Three air hoses and three sensor leads lie side by side where they enter and leave a moving cable chain. They must be held there without being crushed. An arm has two such places, and each needs a pair of these pieces: 80 a year.

- Lines, by distance from the centre: 3 mm at 12.5, 4 mm at 8, 6 mm at 2, 4 mm at −4, 3 mm at −8.5 and 3 mm at −12.5.
- Two M4 studs, 37 mm apart about the same centre, with lock nuts; 13 mm of stud is free for the pair and its nuts' seat.
- Pull: up to 100 N along the lines.
- The fitter closes it with the hoses in hand.

A pair of grooved bars, closed over the lines, holds all six at once. At 80 a year a mould is not worth its price, so each half is milled from 10 mm acetal, which is smooth enough not to cut a hose. The grooves are cut with ball mills.

Each groove's axis lies 0.2 mm outside the face. When two halves meet, every line is squeezed by 0.4 mm whatever its size, and the faces touch before a hose can be crushed. Whether that grip holds 100 N is to be tested.

The half is 12 mm along the lines, 45 mm long and 6 mm thick, so a pair takes 12 of the 13 mm of stud. The 6 mm hose still leaves 3.2 mm of plastic behind its groove. The stud holes are 4.3 mm, so the halves slide on easily. One half turned over matches the other, so all four are the same piece.

The model, in CadQuery:

```python
"""Hose clamp."""

import cadquery as cq

CLAMP_W = 12
CLAMP_H = 45
CLAMP_T = 6
CLAMP_NIP = 0.2
CLAMP_STUDS = (-18.5, 18.5)
CLAMP_HOLE = 4.3
LANES = {"sensor": (12.5, 3), "raise": (8, 4), "vacuum": (2, 6), "lower": (-4, 4), "is up": (-8.5, 3), "is down": (-12.5, 3)}  # place in the ribbon, diameter

piece = cq.Workplane("XY").rect(CLAMP_W, CLAMP_H).extrude(-CLAMP_T)
for place, d in LANES.values():
    piece = piece.cut(
        cq.Workplane("YZ").center(place, CLAMP_NIP).circle(d / 2).extrude(CLAMP_W, both=True)
    )
piece = piece.pushPoints([(0, y) for y in CLAMP_STUDS]).hole(CLAMP_HOLE)

result = piece
```
